In a welding robot's elbow, a belt pulley must turn the hollow input of a reducer some way in front of it, while cables pass through the middle. Distances run rearward from the input's end face. The input is 82 mm across, with six M4 threads on a 72 mm circle. The pulley has a 62 mm bore, lies from 117 to 144 mm, and grips with an M5 set screw at 121 mm. A bearing of 60 mm bore lies from 149 to 159 mm. A guard tube of 53 mm outside diameter runs through everything and must not be touched. The torque reaches 8 N m at 2500 rpm, with a belt pull of about 400 N. The elbow is dry inside; 600 a year.

The guard tube fixes the inside: a 55 mm bore leaves 1 mm all round. From there the outside steps down toward the rear, so that pulley and bearing slide on from one end. It is 64 mm along the body, 61.98 under the pulley and 60.02 under the bearing, which is pressed on. Each step is also the shoulder for the next piece.

The thinnest wall, under the bearing, is 2.5 mm. It takes only the bearing's share of the belt pull, for the 8 N m runs forward from the set screw, through a wall of 3 mm at the flat and 4.5 mm beyond, at a shear stress under 1 MPa. C45 carries both with ease and takes a firm press fit. Hollow bar saves boring out a solid one.

At the front, an 88 mm flange, 6 mm thick, has a lip 2 mm deep that centres it on the input. The 7 mm screw heads clear the body by 0.5 mm. A milled flat, 0.5 mm deep, gives the set screw its hold.

The part in build123d (millimetres):

```python
"""Drive tube."""

import math
from typing import NamedTuple
from build123d import *

J4_RISE = 215
FIT, WIDE_FIT = 0.02, 0.07  # play of a pilot, and of one over 100 across, taken off the shaft
WIDE_GRIP = 0.02
LEAD = 0.5  # lead-in chamfer of seats and pilots
PITCH = {3: 0.5, 4: 0.7, 5: 0.8, 6: 1, 8: 1.25, 10: 1.5, 12: 1.75, 16: 2}
CLEAR = {3: 3.4, 4: 4.5, 5: 5.5, 6: 6.6, 8: 9, 10: 11, 12: 13.5, 16: 18}
SINK = {3: 6, 4: 7.5, 5: 9.5, 6: 11, 8: 15, 10: 18, 12: 20}  # counterbores


def spigot_for(seat):
    return seat - (WIDE_FIT if seat > 100 else FIT)


def polar(r, angle):
    return r * math.cos(math.radians(angle)), r * math.sin(math.radians(angle))


def circle_of(d, count, start=0):
    return [polar(d / 2, start + 360 * k / count) for k in range(count)]


def facing(way, *origin):
    """A plane that looks along a signed axis. Its x is the next axis in turn: y for X, z for Y, x for Z."""
    axis, sign = "XYZ".index(way[1]), 1 if way[0] == "+" else -1
    return Plane(origin, x_dir=[k == (axis + 1) % 3 for k in range(3)], z_dir=[sign * (k == axis) for k in range(3)])


class Holes(NamedTuple):
    """Holes that enter the plane at its points. Kind: drill, tap, ream or flat (flat-bottomed). Sink: a counterbore's diameter and depth. Mouth: the chamfer where they enter."""
    plane: Plane
    points: list
    d: float
    depth: float
    kind: str = "drill"
    sink: tuple = (0, 0)
    through: bool = False
    fine: float = 0
    mouth: float = 0

    @property
    def pitch(self):
        return self.fine or PITCH[self.d]

    def seats(self, lift=0):
        """Where screw heads bear: in the counterbores, or lifted by what they clamp."""
        return [self.plane.location * Pos(u, v, lift - self.sink[1]) for u, v in self.points]

    def threads(self):
        return [{"male": False, "d": self.d, "pitch": self.pitch, "from": list(a.position), "to": list(b.position)} for a, b in zip(self.seats(), self.seats(-self.depth))]

    @property
    def drilled(self):
        """Diameter and full depth of the drill that goes first."""
        if self.kind == "tap":
            return round((self.d - self.pitch) * 20 + 0.01) / 20, self.depth + 3 * self.pitch
        return (self.d - 0.2, self.depth + 1) if self.kind == "ream" else (self.d, self.depth)


def screw_holes(plane, points, size, depth, sunk=0):
    return Holes(plane, points, CLEAR[size], depth, "drill", (SINK[size], sunk) if sunk else (0, 0), True)


def drill(*patterns):
    """Cuts hole patterns into the part being built."""
    for holes in patterns:
        first, reach = holes.drilled
        outline = [(0, 0), (holes.d / 2, 0), (holes.d / 2, -holes.depth), (0, -holes.depth)]
        if not holes.through and holes.kind != "flat":
            outline[3:] = [(first / 2, -holes.depth), (first / 2, -reach)] * (first < holes.d) + [(0, -reach - first / 2 * math.tan(math.radians(20)))]
        if holes.sink[0]:
            outline[1:2] = [(holes.sink[0] / 2, 0), (holes.sink[0] / 2, -holes.sink[1]), (holes.d / 2, -holes.sink[1])]
        if holes.mouth:
            outline[1:2] = [(outline[1][0] + holes.mouth, 0), (outline[1][0], -holes.mouth)]
        with Locations(*[holes.plane.location * Pos(u, v) for u, v in holes.points]):
            add(turned(outline), mode=Mode.SUBTRACT)


def outline_of(points, plane=Plane.XY):
    """A sketch through corners (u, v), or (u, v, radius) where one is rounded."""
    with BuildSketch(plane) as sketch:
        twice_area = sum(a[0] * b[1] - a[1] * b[0] for a, b in zip(points, [*points[1:], points[0]]))
        Polygon(*[p[:2] for p in (points if twice_area > 0 else points[::-1])], align=None)
        for u, v, radius in (p for p in points if len(p) == 3):
            fillet(sketch.vertices().sort_by_distance((u, v))[0], radius)
    return sketch.sketch


def turned(points, plane=Plane.XY):
    """The solid that a half section (radius, height) sweeps about the plane's normal."""
    with BuildPart() as solid:
        revolve(outline_of(points, Plane(plane.origin, x_dir=plane.x_dir, z_dir=-plane.y_dir)), Axis(plane.origin, plane.z_dir))
    return solid.part


class Wave(NamedTuple):
    """Closed hollow strain wave unit with a crossed roller bearing. Its flange seats on z = 0, the output looks to +z."""
    flange_d: float
    flange: float
    pcd: float
    screw: int
    body: float
    depth: float
    out: float
    bore: float
    output: float
    output_pcd: float
    output_screw: int
    input_d: float
    input_pcd: float
    input_screw: int
    input_end: float


WAVE_J4 = Wave(175, 14, 158, 6, 140, 40, 30, 55, 118, 96, 6, 82, 72, 4, 48)
INPUT_SCREWS = 6
WAVE_RECESS = 2
J4_OUTPUT_Y = -229
CASE_FRONT = -45
CASE_BACK = -2
J4_AT = facing("-Y", 0, J4_OUTPUT_Y + WAVE_J4.out, J4_RISE)
BEARING_6812 = (60, 78, 10)


def wave_input_taps(w):
    return Holes(facing("-Z", 0, 0, -w.input_end), circle_of(w.input_pcd, INPUT_SCREWS), w.input_screw, 2.4 * w.input_screw, "flat")


HUB_LENGTH = 8
FLAT = 0.5
TUBE_SEAT = 62  # of the large J4 pulley on the drive tube; its end is the shoulder of the tube's bearing
J4_INPUT_Y, J4_PULLEY_Y = J4_AT.origin.Y + WAVE_J4.input_end, CASE_FRONT + 11
TUBE_FLANGE, TUBE_D = (88, 6), 64
TUBE_HOLES = screw_holes(Plane.XY.offset(TUBE_FLANGE[1]), wave_input_taps(WAVE_J4).points, WAVE_J4.input_screw, TUBE_FLANGE[1])


def drive_tube_section():
    inner, recess, flange, journal = WAVE_J4.bore / 2, WAVE_J4.input_d / 2, TUBE_FLANGE[0] / 2, (BEARING_6812[0] + WIDE_GRIP) / 2
    seat, shoulder, step = spigot_for(TUBE_SEAT) / 2, J4_PULLEY_Y - J4_INPUT_Y, CASE_BACK - J4_INPUT_Y
    end = step + BEARING_6812[2]
    return [(inner, 0), (recess, 0), (recess, LEAD - WAVE_RECESS), (recess + LEAD, -WAVE_RECESS), (flange, -WAVE_RECESS), (flange, TUBE_FLANGE[1]), (TUBE_D / 2, TUBE_FLANGE[1]), (TUBE_D / 2, shoulder),
            (seat, shoulder), (seat, step), (journal, step), (journal, end - LEAD), (journal - LEAD, end), (inner, end)]


def flat_on(r, z, length):
    """Cuts a flat for a set screw on the +x side of the shaft being built."""
    with Locations((r - FLAT, 0, z)):
        Box(2 * FLAT + 2, 2 * r, length, align=(Align.MIN, Align.CENTER, Align.CENTER), mode=Mode.SUBTRACT)


TUBE_FLAT = (spigot_for(TUBE_SEAT) / 2, J4_PULLEY_Y - J4_INPUT_Y + HUB_LENGTH / 2, 6)

with BuildPart() as tube:
    add(turned(drive_tube_section()))
    flat_on(*TUBE_FLAT)
    drill(TUBE_HOLES)

result = tube.part
```
